Please design the hub that fixes the left coarse-focus knob of a microscope to its pinion shaft. A user may force this knob against the end of travel with 0.5 N m, and the hub must pass all of that to the shaft.

Distances run outward along the shaft from the instrument's middle plane:

- The shaft is 6.96 mm in diameter and continues past the hub to 46 mm. It has a flat 3 mm from its axis, from 27.2 to 33.2 mm. It is hollow: inside the hub its bore is 3 mm, and the 2.5 mm fine-focus shaft turns in it.
- A fixed bearing bush, 28 mm across, ends at 26.95 mm. The hub runs beside that face and limits the shaft's end play.
- The plastic knob begins at 33.5 mm. Its round seat narrows from 42.12 to 42 mm in diameter and ends at a shoulder at 39 mm.

The hub must come off with a hand key while the knob is still on it. It is wiped daily with 70% ethanol. We build 2,000 a year.

The hub joins a 7 mm shaft to a 42 mm knob seat and has to carry 500 N mm between them. All its working faces are round, so I turn it from 6061-T6 bar and anodise it against the daily wiping.

A 42.1 mm flange, 5.5 mm long, presses into the knob's narrowing seat up to the shoulder. At that radius the torque is only 500 / 21 = 24 N. The press alone can't be relied on for that: it squeezes the seat by 0.1 mm at most, and a moulded seat of this size can vary by as much. So I also bond the knob to the flange with epoxy, which then carries 24 N on about 650 mm², or 0.04 N/mm². The epoxy is spread in the knob's seat, so that the flange pushes any excess toward the shoulder, away from the bush. Knob and hub then come off the shaft, and are replaced, as one.

A 28 mm collar fills the 6.5 mm between bush and knob. It leaves 0.05 mm at the bush, and its M3 set screw stays within reach of a key. The screw sits at 30.2 mm, the middle of the shaft's flat. The first 3 mm of its hole are opened to 3.4 mm, which leaves about 7.5 mm of thread.

The screw is the weak point. Its flat 2 mm tip resists turning at its edge, with 500 / 1 = 500 N. That is to be tested on the hollow shaft, which has only 1.5 mm of wall under the tip.

The part in build123d (millimetres):

```python
"""Knob hub."""

from collections import namedtuple
from build123d import *

X = Vector(1, 0, 0)
Z = Vector(0, 0, 1)
CUT = Mode.SUBTRACT
PITCH = {2: 0.4, 2.5: 0.45, 3: 0.5, 4: 0.7, 5: 0.8}
Bore = namedtuple("Bore", "at along d depth tap tap_depth sink ream flat", defaults=(0, 0, 0, 0, False))


def at(point, z=Z, x=None):
    return Plane(origin=point, x_dir=x, z_dir=z).location


def tapped(point, along, m, depth):
    return Bore(Vector(point), along, round(m - PITCH[m], 2), depth + 3 * PITCH[m], m, depth)


def clear(point, along, m, depth, sunk=False):
    return Bore(Vector(point), along, m + 0.4, depth, sink=round(2.24 * m + 0.1, 1) * sunk)


JOURNAL_D = 7
COARSE_Y = (33.5, 56)
COARSE_SEAT = 42
COLLAR_Y = 27
CARRIER_Y = (35, 39)
KNOB_HUB_HOLES = [clear((-14, 0, COLLAR_Y + 3.2), X, 3, 3), tapped((-11, 0, COLLAR_Y + 3.2), X, 3, 8.5)._replace(depth=9.5)]


def turned(z, outside, bore=(), edge=0.3):
    """A round piece from z upward. A step is (diameter, up to z), a cone (diameter, diameter, up to z). Square corners are broken."""
    def corners(steps):
        lows = [z, *(step[-1] for step in steps)]
        return [Vector(d / 2, h) for low, step in zip(lows, steps) for d, h in ((step[0], low), (step[-2], step[-1]))]

    top, inside = outside[-1][-1], corners(bore or [(0, outside[-1][-1])])
    ring = corners(outside) + inside[::-1]
    ring = [p for p, q in zip(ring, ring[1:] + ring[:1]) if p != q]
    points = []
    for before, p, after in zip(ring[-1:] + ring, ring, ring[1:] + ring[:1]):
        a, b = p - before, after - p
        square = edge and p.X and (p.Y in (z, top) or p not in inside) and a.normalized().cross(b.normalized()).Z > 0.999 and min(a.length, b.length) > 2.5 * edge
        points += [p - a.normalized() * edge, p + b.normalized() * edge] if square else [p]
    with BuildPart() as piece:
        with BuildSketch(Plane.XZ):
            Polygon(*points, align=None)
        revolve(axis=Axis.Z)
    return piece.part


def drill(holes):
    for h in holes:
        d = h.ream or h.d
        wide = h.tap or d
        steps = [(h.sink, wide, (h.sink - wide) / 2)] * bool(h.sink) + [(h.tap, h.tap_depth)] * bool(h.tap)
        add(at(h.at, h.along) * turned(-0.5, [(h.sink or wide, 0), *steps, (d, h.depth), (d, 0, h.depth + 0.3 * d * (not h.flat))], edge=0), mode=CUT)


blank = turned(COLLAR_Y, [(28, COARSE_Y[0]), (COARSE_SEAT + 0.1, CARRIER_Y[1])], [(JOURNAL_D, CARRIER_Y[1])])  # the flange is pressed into the knob and bonded with epoxy
holes = KNOB_HUB_HOLES

with BuildPart() as piece:
    add(blank)
    drill(holes)

result = piece.part
```
